- Carries the free end of the tilt axis in a camera mount's yoke, 1,000 a year.
- All positions from the tilt axis, x to the rear and y up.
- Bearing on the axis: flanged, 6.35 x 12.7 x 4.76 mm, flange 13.9 x 1.14. An axle enters from outside; its collar can push the bearing inward.
- Floor plate: tabs 12.7 x 6.35 mm at (±15.875, -36.2), 6.35 mm long; a screw hole in its edge at x = 0.
- A spacer, tapped 6-32, meets the inner face at (-9, 12).
- Behind the plate lies a servo. Its four screws, at (6, 13.1), (13.1, 6), (-27.9, -20.9) and (-20.9, -27.9), should be reachable with the yoke closed.
- A platform swings above, underside 22.9 mm from the axis, 52.5 mm wide, 60° forward and 75° back. A key passes 42.3 mm below the axis.
- Loads: about 5 N from the camera, 80 N in a shove.

The bearing has to stand square to the floor slots, so seat and slots are routed in one clamping from 6.35 mm ABS sheet. The thickness equals the length of the tabs, which end flush.

The seat is 12.64 mm, a 0.06 mm press, with a lead-in on the outer face. The flange lies on that face, so a push from the axle's collar can't drive the bearing through.

Four 5.5 mm holes let a screwdriver through to the servo's screws. The nose reaches down to the front at 45° to cover the lower two, and still lets the platform tilt to about 64°. The R19.3 crown clears the platform by 3.6 mm.

The two slots are 12.8 x 6.45 mm with corner reliefs. One 3 mm hole serves the floor screw and one 3.7 mm hole the spacer. There is also a 20.3 x 9.5 mm opening along the nose.

The model, in CadQuery:

```python
"""Bearing plate."""

import math
import cadquery as cq

PLATE = 6.35
TAB_W = 12.7
TAB_PLAY = 0.1  # the tabs go in by hand and carry the torque; the slots are routed to the measured sheet
WEB = 2.7  # from a tab to the edge of the plate that it passes
INNER_R = 1.1  # what the router's cutter leaves in inside corners
RELIEF_D, RELIEF_AT = 1.4, 0.45  # a drilled relief, so far from both walls, clears each corner of a tab joint
LEAD_IN = 0.3  # chamfer on the bearing's seat
NO4_CLEAR = 3.0
NO6_CLEAR = 3.7
SERVO_MID = -10.5  # x of the case's centre
LUG_PITCH = (48, 10)
SEAT_D = 12.64  # 0.06 under the ring; the flange and the axle's collar shut the bearing in
FLOOR_DROP = 33  # tilt axis to the floor plate's top
FLOOR_TAB_X = 15.875
FOOT_X = FLOOR_TAB_X + TAB_W / 2 + WEB
FOOT_Y = -(FLOOR_DROP + PLATE + WEB)
SLOPE = 45  # of the tilt servo, the nose and the rear strut
CROWN_R, NOSE_L, NOSE_HALF, CORNER_R = 19.3, 38.6, 12.9, 3.2
STRUT_OUT, STRUT_W = 5.8, 5.7  # rear strut: outer edge from the axis, width
BRACE_Y, BRACE_SIDE = -30, 15.7  # triangular window: its sill, and its side along the servo
SIGHT_W, SIGHT_FROM, SIGHT_TO = 9.5, 10, 30.3  # window in the bearing plate
ACCESS_D = 5.5  # screwdriver holes over the servo screws
SPACER_AT = (-9, 12)


def turned(x, y, angle=SLOPE):
    """A point turned about the origin; by SLOPE, from the tilt servo's frame into a side plate's."""
    c, s = math.cos(math.radians(angle)), math.sin(math.radians(angle))
    return (x * c - y * s, x * s + y * c)


def mirrored(x, y):
    return [(i * x, j * y) for i in (-1, 1) for j in (-1, 1)]


def slot_reliefs(slots):
    corners = mirrored((TAB_W + TAB_PLAY) / 2 - RELIEF_AT, (PLATE + TAB_PLAY) / 2 - RELIEF_AT)
    return [(x + dx, y + dy) for x, y in slots for dx, dy in corners]


LUG_HOLES = [(SERVO_MID + i * LUG_PITCH[0] / 2, j * LUG_PITCH[1] / 2) for i in (-1, 1) for j in (-1, 1)]
TILT_LUG_HOLES = [turned(*p) for p in LUG_HOLES]
SIDE_SCREW_AT = (0, -FLOOR_DROP - PLATE / 2)
SIDE_SLOTS = [(i * FLOOR_TAB_X, SIDE_SCREW_AT[1]) for i in (-1, 1)]


def from_axis(edge):
    """Distance of an upright edge from the plate's axis."""
    return math.hypot(edge.Center().x, edge.Center().y)


def side_plate():
    """What both side plates share: foot, nose, crown, rear strut, two slots and the triangular window."""
    rise = 1 / math.sin(math.radians(SLOPE))
    nose = turned(-NOSE_L, NOSE_HALF)
    throat = (-FOOT_X, FOOT_X - NOSE_L * rise)
    heel = (FOOT_X, -FOOT_X - STRUT_OUT * rise)
    sill_ends = (BRACE_Y + BRACE_SIDE * rise, -BRACE_Y - (STRUT_OUT + STRUT_W) * rise)
    brace = (
        cq.Workplane("XY")
        .polyline([(sill_ends[0], BRACE_Y), (sill_ends[1], BRACE_Y), turned(-STRUT_OUT - STRUT_W, -BRACE_SIDE)])
        .close()
        .extrude(PLATE)
        .edges("|Z")
        .fillet(INNER_R)
    )
    slots = cq.Workplane("XY").pushPoints(SIDE_SLOTS).rect(TAB_W + TAB_PLAY, PLATE + TAB_PLAY).extrude(PLATE)
    return (
        cq.Workplane("XY")
        .polyline([(-FOOT_X, FOOT_Y), (FOOT_X, FOOT_Y), heel, turned(-STRUT_OUT, 0), turned(0, NOSE_HALF), nose, throat])
        .close()
        .extrude(PLATE)
        .edges("|Z")
        .filter(lambda e: from_axis(e) > CROWN_R)
        .fillet(CORNER_R)
        .union(cq.Workplane("XY").circle(CROWN_R).extrude(PLATE))
        .edges("|Z")
        .filter(lambda e: abs(from_axis(e) - CROWN_R) < 0.01 and e.Center().x < CROWN_R - 0.01)
        .fillet(INNER_R)
        .cut(brace)
        .cut(slots)
    )


sight = (
    cq.Workplane("XY")
    .center(-(SIGHT_FROM + SIGHT_TO) / 2, 0)
    .rect(SIGHT_TO - SIGHT_FROM, SIGHT_W)
    .extrude(PLATE)
    .edges("|Z")
    .fillet(INNER_R)
    .rotate((0, 0, 0), (0, 0, 1), SLOPE)
)

plate = (
    side_plate()
    .cut(sight)
    .faces(">Z")
    .workplane(origin=(0, 0, 0))
    .pushPoints(slot_reliefs(SIDE_SLOTS))
    .hole(RELIEF_D)
    # A bore on the plate's axis, with a lead-in.
    .pushPoints([(0, 0)])
    .cskHole(SEAT_D, SEAT_D + 2 * LEAD_IN, 90)
    .pushPoints(TILT_LUG_HOLES)
    .hole(ACCESS_D)
    .pushPoints([SPACER_AT])
    .hole(NO6_CLEAR)
    .pushPoints([SIDE_SCREW_AT])
    .hole(NO4_CLEAR)
)

result = plate
```
